Inside a battery module, a pack of ten blocks weighing 25.5 kg must be kept 60 mm behind the front face, because the socket and its leads fill the space ahead. The stop goes into a steel tray with a 1 mm floor, 103 mm wide inside and with sides 100 mm high; the tray's lower bends end 2 mm above its underside. The blocks are rigid and 100 mm wide. Two leads pass forward from the pack at a height of 111 mm. If the module is stood on its nose the whole pack rests on the stop, about 250 N. Each year 48,000 are required.

The stop only has to bridge the tray and hand 250 N to its sides. A shallow channel does that: a wall 103 mm wide with its back face 60 mm behind the front, and two flanges running 17 mm forward along the tray's sides. The flanges take spot welds and load them in shear.

One millimetre of galvanised steel is enough, because the rigid block spans nearly the full width and presses close to the flanges instead of in the middle of the wall.

The wall starts 2 mm up, clear of the tray's bends, and ends level with the tray's sides at 100 mm. The leads cross above it, so it needs no holes or grommets.

With two bends and a plain outline it suits a progressive die, which the volume justifies.

CAD program (FreeCAD, mm):

```python
"""Bulkhead."""

import FreeCAD as App
import Part
from FreeCAD import Vector

T_THIN = 1
MODULE_W = 107
TRAY_W = MODULE_W - 2 * T_THIN
TRAY_H = 100
PACK_Y = 60
FRONT_FLANGE = 17

x, front = TRAY_W / 2 - T_THIN, PACK_Y - FRONT_FLANGE
height = TRAY_H - 2 * T_THIN


def rounded_box(half_width, depth, radius):
    """Box from the front plane with its two upright back edges rounded."""
    box = Part.makeBox(2 * half_width, depth, height, Vector(-half_width, front, 2 * T_THIN))
    edges = [
        e for e in box.Edges
        if e.BoundBox.ZLength > height / 2 and e.BoundBox.YMin > front + depth / 2
    ]
    return box.makeFillet(radius, edges)


# Folded sheet with an inside radius of one thickness
inside = rounded_box(x - T_THIN, FRONT_FLANGE - T_THIN, T_THIN)
result = rounded_box(x, FRONT_FLANGE, 2 * T_THIN).cut(inside)
Part.show(result)
```
